In a crane's hook block the hook can turn on its bearing, but a lifting magnet's feed cable must not be wound up, so the hook is locked in one position. The hook's shank ends in a 100 mm round with two flats 70 mm apart; its nut, 148 mm across, has two M10 holes 62 mm either side of the axis, square to the flats. A spring plunger with a 12 mm pin sits in the side cheek, whose inner face is 220 mm from the axis. Its tip stands at 195 mm when in and 207 mm when drawn, in line with the flats. Sheaves turn 22 mm above the nut. The cable may pull with 300 N at 540 mm; ten a year are needed.

One flat disc can do two jobs: fitted over the shank's flats and bolted to the nut, it stops the nut from unscrewing and gives the plunger something to catch.

The rim is set by the pin. At a radius of 206 mm it lies 1 mm inside the drawn tip, so the hook turns freely, and 14 mm inside the cheek. A single notch, 15 mm deep and 12.4 mm wide, takes the pin with 11 mm of engagement. One notch means only one position can lock.

The cable's pull puts 300 × 540 / 200 = 810 N on the pin, or about 6 MPa on the notch. So 12 mm S355 is ample, and it leaves 10 mm under the sheaves.

Everything is one laser-cut outline. The centre hole is 70.2 mm across its flats, loose enough to drop on.

CAD program (OpenSCAD, mm):

```openscad
// Magnet swivel disc.

$fn = 360;

SLIP = 0.2;  // play of the disc across the shank's flats, and on each side of the pin in its notch
HOOK_THREAD = 100;
SWIVEL_D = 412;
SWIVEL_T = 12;
SWIVEL_FLATS = 70;
SWIVEL_BOLTS = 124;
PLUNGER_PIN_D = 12;
PLUNGER_TRAVEL = 12;

turn = 0;

module shank_hole() {
    intersection() {
        circle(r = HOOK_THREAD / 2 + SLIP);
        square([SWIVEL_FLATS + SLIP, SWIVEL_D], center = true);
    }
}

module pin_notch() {
    translate([SWIVEL_D / 2, 0])
        square([2 * PLUNGER_TRAVEL + 6, PLUNGER_PIN_D + 2 * SLIP], center = true);
}

linear_extrude(height = SWIVEL_T, center = true)
    difference() {
        circle(d = SWIVEL_D);
        shank_hole();
        for (side = [-1, 1])
            translate([side * SWIVEL_BOLTS / 2, 0])
                circle(d = 12);
        rotate(90 - turn)
            pin_notch();
    }
```
